This block links a servo valve to the shoulder cylinder of a spraying robot, at 70 bar and up to 7.4 L/min; 24 are made a year. Heights are from the lower face of the cylinder's head, depths from the cylinder's axis: the head's flat rear face is 30 mm back, with its port at 16 mm up; a pipe with a 14 mm spigot, 9 mm long, leads to the cylinder's other end from 130 mm down and 52.5 mm back. The valve, to ISO 10372 size 02, looks right at 52 mm down, and an oil distributor, 45 mm deep, hangs on the same side with its foot at 130 mm down; it is 28 mm high under the valve, and 100 mm high from 72 mm out from the block. Pressure and return arrive from behind by G1/8 banjo fittings.

Five connections meet here, so a solid block with straight drillings replaces a nest of pipes. Aluminium 6061-T6 drills fast, and a block of 50 × 45 × 172 mm spans from the pipe to the head's screws.

Two 11.8 mm galleries run on one line, one from each end. The upper leads to the head's port, the lower to the pipe. Their tips stop about 11 mm apart behind the valve, and each meets one of its work ports. The upper end is closed by a G1/4 plug; the lower is the pipe's socket.

The valve's other two ports are drilled to different depths, so each meets its own inlet from the back, 26 mm apart. At 4.8 mm these short ports see 6.8 m/s; the galleries see 1.1 m/s.

Two M6 screws hold the block to the head. Two more pass through its full width and carry the distributor, whose low arm passes below the valve.

The model, in FreeCAD:

```python
"""Right manifold."""

import FreeCAD as App
import Part
from FreeCAD import Vector

LEAD = 0.5
THREADS = {
    "M4": (4, 0.7, 3.3, 4.5), "M6": (6, 1, 5, 6.6),
    "G1/8": (9.73, 0.907, 8.8, 10), "G1/4": (13.16, 1.337, 11.8, 13.5),
}
SPIGOT_L = 10
BLOCK = 60
MANIFOLD_W, MANIFOLD_T, MANIFOLD_Z, VALVE_Z, HEAD_PORT_Z = 50, 45, (-130, 42), -52, 16
MANIFOLD_Y = -(BLOCK + MANIFOLD_T) / 2
MANIFOLD_SCREW = (11.5, 33)
INLET_PITCH = 26
PIPE_END = 14
VALVE_SCREWS = (42.8, 34.2)
VALVE_PORT = 7.95
VALVE_PIN_AT = (-9.9, 12.7)
VALVE_PIN_HOLE = (3.5, 3)
UP, DOWN, FORE, AFT = (0, 0, 1), (0, 0, -1), (0, 1, 0), (0, -1, 0)
SIDES = (-1, 1)


def spots(way, level, points):
    """Places on the face at level that looks along way; points are the two other coordinates."""
    axis = [abs(v) for v in way].index(1)
    return [(Vector(*p[:axis], level, *p[axis:]), Vector(*way)) for p in points]


def grid(a, b, about=(0, 0)):
    return [(about[0] + i * a / 2, about[1] + j * b / 2) for i in SIDES for j in SIDES]


def drill(body, places, d, depth, point=False):
    for at, way in places:
        tool = Part.makeCylinder(d / 2, depth, at, -way)
        if point:
            tool = tool.fuse(Part.makeCone(d / 2, 0, 0.3 * d, at - way * depth, -way))
        body = body.cut(tool)
    return body


def lead_in(body, places, d, size=LEAD):
    for at, way in places:
        body = body.cut(Part.makeCone(d / 2 + size, d / 2, size, at, -way))
    return body


def bore(body, places, d, depth):
    body = drill(body, places, d, depth)
    return lead_in(body, places, d)


def tap(body, places, size, depth, through=False):
    d, pitch, core, _ = THREADS[size]
    body = drill(body, places, d, depth)
    if not through:
        body = drill(body, places, core, depth + 2 * pitch, point=True)
    return body


def clear(body, places, size, depth):
    return drill(body, places, THREADS[size][3], depth)


MANIFOLD_SCREWS = [(s * MANIFOLD_SCREW[0], MANIFOLD_SCREW[1]) for s in SIDES]
DISTRIBUTOR_SCREWS = [(MANIFOLD_Y + s * 14, MANIFOLD_Z[0] + 18) for s in SIDES]
MANIFOLD_BACK = -BLOCK / 2 - MANIFOLD_T


def valve_face(body, way, level):
    """ISO 10372 size 02: four screw holes, and the hole for the pin that keeps the valve's port P on the pressure side."""
    # the valve's x points up
    def on_valve(points):
        return spots(way, level, [(MANIFOLD_Y - way[0] * v, VALVE_Z + u) for u, v in points])

    body = tap(body, on_valve(grid(*VALVE_SCREWS)), "M4", 11)
    return drill(body, on_valve([VALVE_PIN_AT]), *VALVE_PIN_HOLE, point=True)


side = 1

low, high = MANIFOLD_Z
way, x = (side, 0, 0), side * MANIFOLD_W / 2
body = Part.makeBox(MANIFOLD_W, MANIFOLD_T, high - low, Vector(-MANIFOLD_W / 2, MANIFOLD_BACK, low))
top, bottom = spots(UP, high, [(0, MANIFOLD_Y)]), spots(DOWN, low, [(0, MANIFOLD_Y)])
body = tap(body, top, "G1/4", 11, through=True)
body = drill(body, top, 11.8, high - VALVE_Z - 9, point=True)
body = bore(body, bottom, PIPE_END, SPIGOT_L)
body = drill(body, bottom, 11.8, VALVE_Z - low - 9, point=True)
body = drill(body, spots(FORE, -BLOCK / 2, [(0, HEAD_PORT_Z)]), 6.5, MANIFOLD_T / 2)
body = drill(body, spots(way, x, [(MANIFOLD_Y, VALVE_Z + s * VALVE_PORT) for s in SIDES]), 4.8, MANIFOLD_W / 2, point=True)
for s in SIDES:  # pressure comes in at +X and return leaves at -X
    port = spots(way, x, [(MANIFOLD_Y + s * VALVE_PORT, VALVE_Z)])
    body = drill(body, port, 4.8, (MANIFOLD_W + s * INLET_PITCH) / 2 - 1, point=True)
    inlet = spots(AFT, MANIFOLD_BACK, [(-s * side * INLET_PITCH / 2, VALVE_Z)])
    body = tap(body, inlet, "G1/8", 10)
    body = drill(body, inlet, 6.5, MANIFOLD_T / 2 + s * VALVE_PORT, point=True)
body = valve_face(body, way, x)
body = clear(body, spots(AFT, MANIFOLD_BACK, MANIFOLD_SCREWS), "M6", MANIFOLD_T)
body = clear(body, spots(way, x, DISTRIBUTOR_SCREWS), "M6", MANIFOLD_W)

result = body
Part.show(result)
```
